A robot's upper arm hangs on its lower arm by one pin at each side of the elbow. Distances run outward from the arm's mid-plane, along the elbow axis.

The pin carries a tapered roller bearing's cone, 20 bore, from 24 to 39. A 0.3 mm sealing ring and a shim of about 0.5 mm follow, and the pin must press on them to preload the bearing. It passes through the upper arm's ear, an aluminium wall with a 25 mm hole from 44 to 58. At 58 the ear has a round seat, 56 mm wide, with four M5 threads on a 40 mm circle. Outside, a balance spring's joint ring, 10 bore and 9 wide, is clamped against the pin's end at 95.5.

The bearing takes up to 10 kN radially, and the spring pulls 1,010 N across the pin at 100. The pin must come out from outside for service. Two per arm, so 2,000 yearly.

The highest stress is where the bearing seat ends, at 39.8. The load acts 8.3 mm away at the bearing's middle: 10,000 × 8.3 / 785 = 106 MPa in a 20 mm section. The almost sharp corner there raises this some 2.5 times, to 265 MPa. It reverses with every move, so I use 42CrMo4, quenched and tempered, which bears about 380 MPa. The pin is turned from bar, with its seats for the bearing and the ear ground.

The step from 20 to 25 mm at 39.8 bears on the shim. Four M5 screws through a 52 mm flange draw the pin in, and the shim's thickness sets the preload as the flange seats on the ear. If the pin slid in the ear's hole with 0.04 mm of play, a puller would have only the cone's 0.01 mm grip to overcome. But the four screws hold the flange by friction to only 4 × 7 kN × 0.15 = 4 kN, so the reversing 10 kN would shift the pin and wear the aluminium. This diameter is therefore 25 s6, 25.035 to 25.048 mm, a press fit. In a 25 H7 hole it grips by at least 0.014 mm, of which the aluminium takes back some 0.007 mm when the arm is 30 °C warmer. The puller then has up to 12 kN more to overcome, which the M10 thread in the pin's end bears. As a pressed pin can't be tried with one shim after another, the fitter first measures from the ear's seat down to the sealing ring and picks the shim to suit. Four screws 30 mm long start the pin into the ear; with 8 mm to go, the final ones of 20 mm replace them, as the long ones would meet the bearing's housing.

Outside the flange the pin is 22 mm. The spring bends it by 1,010 × 36 = 36 Nm at the flange, or 35 MPa. The end narrows to 16 mm, a shoulder for the joint ring, with an M10 thread 19.5 deep for the screw that clamps it.

The part in CadQuery (millimetres):

```python
"""Elbow pin."""

import math
import cadquery as cq

BEARING_FIT = 0.01
EAR_PRESS = 0.04  # the middle of s6, a press fit in the ear's reamed hole
SHIM = 0.5
SEALING_RING = 0.3
PITCH = {3: 0.5, 4: 0.7, 5: 0.8, 6: 1, 8: 1.25, 10: 1.5, 12: 1.75, 16: 2}
CLEAR = {3: 3.4, 4: 4.5, 5: 5.5, 6: 6.6, 8: 9, 10: 11, 12: 13.5, 16: 18}
DRILL_POINT, TAP_RUN_OUT = 140, 2.5  # degrees; pitches drilled past the thread
BEARINGS = {"32004": (20, 42, 15, 30)}
ELBOW_SEAT = 24
SPRING_SIDE = 100
EAR_FACE = 58
ELBOW_SHIM = ELBOW_SEAT + BEARINGS["32004"][2] + SEALING_RING

edge = 0.5
seat_r = (20 + BEARING_FIT) / 2
ear_r = (25 + EAR_PRESS) / 2
shoulder = ELBOW_SHIM + SHIM
flange_top = EAR_FACE + 6
top = SPRING_SIDE - 4.5

# The turned pin, with a chamfer on each edge that stands out
pin = (
    cq.Workplane("XZ")
    .polyline([
        (0, ELBOW_SEAT),
        (seat_r - edge, ELBOW_SEAT), (seat_r, ELBOW_SEAT + edge), (seat_r, shoulder),
        (ear_r - edge, shoulder), (ear_r, shoulder + edge), (ear_r, EAR_FACE),
        (26 - edge, EAR_FACE), (26, EAR_FACE + edge), (26, flange_top - edge), (26 - edge, flange_top),
        (11, flange_top), (11, 93 - edge), (11 - edge, 93),
        (8, 93), (8, top - edge), (8 - edge, top),
        (0, top),
    ])
    .close()
    .revolve(360, (0, 0), (0, 1))
)

# Clearance holes for the elbow screws
screw_holes = (
    cq.Workplane("XY", origin=(0, 0, EAR_FACE - 1))
    .polarArray(40 / 2, 45, 360, 4)
    .circle(CLEAR[5] / 2)
    .extrude(flange_top - EAR_FACE + 2)
)

# Tapped hole in the end, with the drill's run-out and point
thread_end = 76
pilot = (10 - PITCH[10]) / 2
drill_end = thread_end - TAP_RUN_OUT * PITCH[10]
point = pilot / math.tan(math.radians(DRILL_POINT / 2))
tapped_hole = (
    cq.Workplane("XZ")
    .polyline([
        (0, top + 0.2), (5, top + 0.2), (5, thread_end),
        (pilot, thread_end), (pilot, drill_end), (0, drill_end - point),
    ])
    .close()
    .revolve(360, (0, 0), (0, 1))
)

result = pin.cut(screw_holes).cut(tapped_hole)
```
